Please draw the driven end of a floor robot's brush roller. Lengths count outward from the end of the roller's aluminium tube.

The tube is 18 mm outside, with a hexagon bore of 13 mm across flats; the end piece is bonded in. The housing's wall stands at 4.0. In it is an opening of 16.2 mm, and behind that a sealed bearing that hair must not reach. In the middle of the opening turns the drive socket: 6.3 mm square, mouth at 4.0, 7.4 deep.

The owner takes the roller out without tools. The other end is freed first, and the roller is tilted by up to 10 degrees and drawn out of the socket. The housing leaves a radius of 22 mm round the roller.

Speed is 1,300 rpm; a jam brings 0.18 N m. Expect hair, grit and damp. Make 100,000 a year.

Three jobs meet in one piece: hold the tube, shut out hair and let go of the socket. Nylon, injection moulded, is tough enough for knocks from the jammed brush.

The plug is a hexagon, 12.96 mm across flats and 8 mm long, so the torque passes by shape. It is hollow, with walls of about 1.5 mm.

A flange of 22.4 mm covers the 16.2 mm opening all round. Its rim stands forward to 3.4 and leaves a gap of 0.6 mm to the wall, which hair has to pass first.

The drive is a square that starts at 6.2 mm and tapers by 3.5 degrees a side to about 5.4 at its tip, 4.2 mm inside the socket. Straight sides would bind when the roller is tilted. The price is some backlash. At the socket's mouth the square is about 6 mm wide, and a jam twists it with roughly 4 MPa. A 3 mm core from the plug's side keeps it from sinking.

CAD program (build123d, mm):

```python
"""Roller drive end."""

import math
from build123d import *

DRAFT = 0.6  # degrees a side, for the plug's hollow and the square's core
ROLLER_HALF = 79
TUBE_AF = 13
TUBE_HALF = 75


def polar(r, angle, about=(0, 0)):
    return about[0] + r * math.cos(math.radians(angle)), about[1] + r * math.sin(math.radians(angle))


def outline(points, r=0):
    with BuildSketch() as sketch:
        with BuildLine():
            Polyline(*points, close=True)
        make_face()
        if r:
            fillet(sketch.vertices(), r)
    return sketch.sketch


def rect(x0, x1, y0, y1, r=0):
    return outline([(x0, y0), (x1, y0), (x1, y1), (x0, y1)], r)


def discs(d, *centres):
    with BuildSketch() as sketch:
        with Locations(*centres or [(0, 0)]):
            Circle(d / 2)
    return sketch.sketch


def prism(sketch, z0, z1, draft=DRAFT, on=Plane.XY):
    """A sketch extruded from z0 to z1 over a plane; it narrows toward z1 by the draft."""
    solids = []
    for face in sketch.faces():
        solid = extrude(face if face.normal_at().Z > 0 else -face, abs(z1 - z0), taper=draft, mode=Mode.PRIVATE).solid()
        solids.append(on.offset(z0).location * (solid if solid.center().Z * (z1 - z0) > 0 else solid.mirror(Plane.XY)))
    return Part(solids)


def pad(sketch, z0, z1, draft=DRAFT, on=Plane.XY):
    add(prism(sketch, z0, z1, draft, on).solids())


def pocket(sketch, z0, z1, draft=DRAFT, on=Plane.XY):
    add(prism(sketch, z0, z1, draft, on).solids(), mode=Mode.SUBTRACT)


def turned(profile, at=(0, 0), rounds=()):
    """A solid of revolution about an upright axis, from points (r, z); rounds: (point, radius)."""
    with BuildPart() as part:
        with BuildSketch(Plane.XZ) as section:
            add(outline(profile))
            for point, r in rounds:
                fillet(section.vertices().sort_by_distance(point)[0], r)
        revolve(axis=Axis.Z)
    return Pos(*at) * part.part


def hexagon(across_flats):
    return outline([polar(across_flats / math.sqrt(3), 60 * k) for k in range(6)])


def roller_end():
    """A hexagon plug for the tube, with the flange that keeps hair off the bearing; the tube ends on z = 0."""
    with BuildPart() as end:
        add(turned([(0, 0), (11.2, 0), (11.2, 3.4), (9.8, 3.4), (9.7, 2), (3, 2), (3, 3.4), (0, 3.4)]))
        pad(hexagon(TUBE_AF - 0.04), 0, -8, 0.5)
        pocket(discs(TUBE_AF - 3), -8, 1)
    return end.part


with BuildPart() as end:
    add(roller_end())
    pad(rect(-3.1, 3.1, -3.1, 3.1), 2, ROLLER_HALF - TUBE_HALF + 4.2, 3.5)  # tapered, so that the roller tilts out of its socket
    pocket(discs(3), 1, ROLLER_HALF - TUBE_HALF + 2.5)

result = end.part
```
